- Link between a toy's hull and one of its legs. The leg swings up and down on it, and the link swivels under the hull. Both are set by hand and must stay where they are put.
- Datum: the leg's level pivot; x towards the toe, y up; mm.
- Leg: a 4 mm split pin along the pivot, 6.4 from shoulder to barb, from either side. A stop block on the leg comes up to y = -4.9 between x = -6.2 and -2.6.
- Hull: an upright hole, 4 diameter and 6.2 deep, at x = -7.2. It is in a lug of 6.7 diameter whose lower face is at y = -1.3. Above that hole the barb has room of 5 diameter.
- Two ribs on the lug, reaching 5.6 from its axis, must end the swivel. Their faces allow for a body 4.1 thick.
- Load: 1 N upwards at the toe, at x = 24.
- 400,000 a year, four in each toy.

One shape has to serve all four corners, so I keep it symmetrical about its middle plane. That plane is also the mould's parting, and no slides are needed. The material is ABS, which gives the pin enough spring.

The eye is 6.2 mm long and 6.2 mm in diameter, bored 4 mm, and takes the leg's pin from either side.

The upright pin is split. Each prong is sprung in by 0.1 mm at a pad, and this friction holds the swivel. The barbs bend the prongs by 0.25 mm on the way in, a strain of about 1.6 % over 6.4 mm: 3 × 0.25 × 0.85 / 6.4², with 0.85 mm from the neutral axis of a prong's D-shaped section to its outside.

Between eye and pin runs an arm 4 mm wide and 3.5 mm deep. One newton upwards at the toe turns the leg with 24 N mm and swings it up, since the friction of its pin holds only about 3 N mm. If the leg jams, that newton acts 31 mm from the upright pin and gives 31 / 8.2 = 3.8 MPa in the arm. The split pin is the weaker place, and a forced leg has to be tried on it. The arm's flat underside, at y = -4.9, stops the leg.

Behind the pin a tail rises 4 mm beside the lug and meets the ribs.

The part in build123d (millimetres):

```python
"""Hanger. Origin at the middle of its eye; x points to the leg's toe, y up."""

import math
from build123d import *

DRAFT = 1
CORE_DRAFT = 0.6  # bosses, ribs and slots
SEAM = 0.1  # play at each end of an eye
LEAD_IN, FINE_LEAD_IN, SEAT_L = 0.3, 0.2, 3
PIN_D, PIN_PLAY, SPLIT, EYE_L = 4, 0.06, 1.2, 6.2  # split pins of hanger and leg, and the length of their eyes
GRIP, GRIP_L = 0.1, 0.9  # the eye springs each prong in by so much, at a pad near its end
BARB, BARB_W, BARB_L, BARB_LAND = 0.25, 1.6, 1.2, 0.3  # on the way in a prong is strained by under 2 %
HANGER_T, HANGER_EYE_D, HANGER_PIN_X, HANGER_ARM = 4, 6.2, -7.2, (-4.9, -1.4)
HANGER = [(0, 0), (1.6, -2.1), (-1, HANGER_ARM[0]), (-12.4, HANGER_ARM[0]), (-16.4, -0.6), (-16.4, 2.6), (-11, 2.6), (-11, HANGER_ARM[1]), (-3.4, HANGER_ARM[1])]
PIN_L = EYE_L + 2 * SEAM


def outline(points):
    """A polygon; a third number rounds that corner."""
    with BuildSketch() as sketch:
        Polygon(*[p[:2] for p in points], align=None)
        for x, y, radius in (p for p in points if len(p) == 3):
            fillet(sketch.vertices().sort_by_distance((x, y, 0))[0], radius)
    return sketch.sketch


def patch(at, size, angle=0):
    """A rectangle about a point."""
    with BuildSketch() as sketch:
        with Locations(at):
            Rectangle(*size, rotation=angle)
    return sketch.sketch


def disc(at, diameter):
    with BuildSketch() as sketch:
        with Locations(at):
            Circle(diameter / 2)
    return sketch.sketch


def drafted(shape, z0, z1, angle=DRAFT, edge=0):
    """The outline at z0, drawn to z1 and narrowing by the draft angle; edge rounds the far end."""
    way = 1 if z1 > z0 else -1
    with BuildPart() as prism:
        extrude(Pos(0, 0, z0) * shape, amount=abs(z1 - z0), dir=(0, 0, way))
        if angle:
            draft([f for f in prism.faces() if abs(f.normal_at().Z) < 0.5], Plane((0, 0, z0), z_dir=(0, 0, way)), angle)
        if edge:
            fillet(prism.edges().group_by(Axis.Z)[-1 if way > 0 else 0], edge)
    return prism.part


def straight(shape, z0, z1):
    return drafted(shape, z0, z1, 0)


def turned(profile, at=(0, 0)):
    """A body of revolution about an upright axis, from (radius, z) corners."""
    with BuildPart() as body:
        revolve(Plane.XZ * outline(profile), Axis.Z)
    return Pos(*at) * body.part


def bore(at, diameter, z0, z1, lead=LEAD_IN, seat=SEAT_L):
    """A hole from its chamfered mouth at z0 to z1. A deep one is straight only over its seat, at the far end, and has draft elsewhere."""
    r, way = diameter / 2, math.copysign(1, z1 - z0)
    rest = max(abs(z1 - z0) - seat, 0)
    taper = rest * math.tan(math.radians(CORE_DRAFT))
    if rest < 0.5:
        wall = [(r + lead, z0), (r, z0 + way * lead), (r, z1)]
    else:
        wall = [(r + taper + lead, z0), (r + taper, z0 + way * lead), (r, z1 - way * seat), (r, z1)]
    return turned([(0, z0), *wall, (0, z1)], at)


def across(shape, y0, y1):
    """An outline in x and z, drawn along y."""
    with BuildPart() as prism:
        extrude(Plane.XZ.offset(-y0) * shape, amount=y1 - y0, dir=(0, 1, 0))
    return prism.part


def split_pin(root, catch, eye=PIN_D, split=SPLIT, turn=0, at=(0, 0)):
    """A pin for an eye of this diameter. Its shank is the journal; each prong has a friction pad before catch and a barb beyond it.
    The prongs are drawn as moulded, and unturned they stand at +x and -x."""
    r, way = eye / 2, math.copysign(1, catch - root)
    shank, pad, land, tip = r - PIN_PLAY / 2, catch - way * GRIP_L, catch + way * BARB_LAND, catch + way * BARB_L
    foot = split / 2 - abs(tip - root) * math.tan(math.radians(CORE_DRAFT))
    with BuildPart() as pin:
        add(turned([(0, pad - way * GRIP_L), (shank - SEAM, pad - way * GRIP_L), (r + GRIP, pad), (r + GRIP, catch), (r + BARB, catch), (r + BARB, land), (r - LEAD_IN, tip), (0, tip)]))
        add(straight(patch((0, 0), (2 * eye, BARB_W)), root, tip), mode=Mode.INTERSECT)
        add(turned([(0, root), (shank, root), (shank, land), (r - LEAD_IN, tip), (0, tip)]))
        add(across(outline([(-split / 2, tip), (-foot, root, LEAD_IN), (foot, root, LEAD_IN), (split / 2, tip)]), -eye, eye), mode=Mode.SUBTRACT)
    return Location((*at, 0), (0, 0, turn)) * pin.part


with BuildPart() as hanger:
    extrude(outline(HANGER), amount=HANGER_T / 2, both=True)
    for way in (1, -1):
        add(drafted(disc((0, 0), HANGER_EYE_D), 0, way * EYE_L / 2, CORE_DRAFT))
        add(bore((0, 0), PIN_D, way * EYE_L / 2, 0, FINE_LEAD_IN), mode=Mode.SUBTRACT)
    add(Plane.ZX * split_pin(HANGER_ARM[1], HANGER_ARM[1] + PIN_L, turn=90, at=(0, HANGER_PIN_X)))

result = hanger.part
```
